- Users read a hand pipette's volume through this part: four digits, one above the other, on drums 9.4 mm in diameter.
- Datum: the flat floor of a pocket in the handle's front. The drums' nearest points lie 3.5 mm behind it.
- Pocket: 6.56 mm wide, 19.66 mm high. A view hole 4.16 mm wide and of the same height goes through its floor. The pocket opens into a gently curved recess. On the centre line the recess's floor lies 1.7 mm in front of the datum at the pocket's lower end and 2.1 mm at its upper end; at the pocket's long sides it lies about 0.6 mm less far forward.
- A cover panel, 1.16 mm thick, lies in that recess with 0.04 mm to spare. Its opening is 4.2 × 19.7 mm, centred on the view hole. The panel goes on last and comes off for service.
- The digits must look undistorted.
- Fingers and cloths with 70% ethanol touch the front; 5 to 40 °C.
- 50,000 a year.

Undistorted digits call for two flat, parallel faces: a curved front over a flat back would act as a lens. The part is injection moulded in clear PC, and both faces are polished in the tool.

The pane is 4 mm wide and 19.5 mm high, which leaves 0.1 mm all round in the panel's opening. It is 2.9 mm deep, enough to reach from the pocket's floor through the flange and into that opening.

A flange widens the back to 6.4 mm. It runs along the two long sides only, so the full height stays clear for the digits. Each side rests on 1.1 mm of the pocket's floor, and the panel covers as much of it from the front. The flange's front follows the curved recess, so the panel can lie close over its whole length. Trapped like this, the window needs neither glue nor clips, and it lifts out once the panel is off.

CAD program (CadQuery, mm):

```python
"""Window, placed as in the pipette: Z runs up the pipette's axis from the handle's lower rim, and -Y points to the front.
The datum, the floor of the handle's pocket, is the plane y = -17.2."""

from math import cos, pi, sin
import cadquery as cq

SHOULDER = 89.5
ROWS = [(0, 12.5, 0, -12.5, 12.5, 0), (15, 12.7, -0.3, -14.7, 13.6, 15), (32, 12.6, -1.8, -17.2, 14.4, 32),
        (48, 12.3, -3.3, -18.8, 14.7, 48), (62, 12.2, -3.8, -19.5, 14.7, 62), (76, 12.3, -2.9, -19.7, 15, 74),
        (SHOULDER, 12.3, -0.2, -19.7, 16.8, 84)]
PANEL_SUNK = 0.4
WINDOW_W, WINDOW_H, WINDOW_Z, WINDOW_Y, WINDOW_T = 4, 19.5, 66.3, -17.2, 2.9
WINDOW_FLANGE = 6.4  # trapped between handle and panel


def oval(y, z, a, b):
    """An ellipse that starts on the Y axis, whichever way it is longer."""
    points = [cq.Vector(-b * sin(k * pi / 8), y + a * cos(k * pi / 8), z) for k in range(16)]
    edge = cq.Edge.makeSpline(points, periodic=True, parameters=list(range(17)))
    return cq.Wire.assembleEdges([edge])


def front_body(inset=0):
    """The front of the handle, or what lies this far under its skin."""
    return cq.Workplane(obj=cq.Solid.makeLoft([oval(joint, z, joint - front - inset, w - inset)
                                               for z, w, joint, front, _, _ in ROWS]))


def window_bar(width, depth=8):
    return (
        cq.Workplane("XZ", origin=(0, WINDOW_Y, WINDOW_Z))
        .rect(width, WINDOW_H)
        .extrude(depth)
        .edges("|Y")
        .fillet(0.5)
    )


# a flat pane; its flange lies flush with the floor of the panel's recess
window = (
    window_bar(WINDOW_FLANGE)
    .intersect(front_body(PANEL_SUNK))
    .union(window_bar(WINDOW_W, depth=WINDOW_T))
)

result = window
```
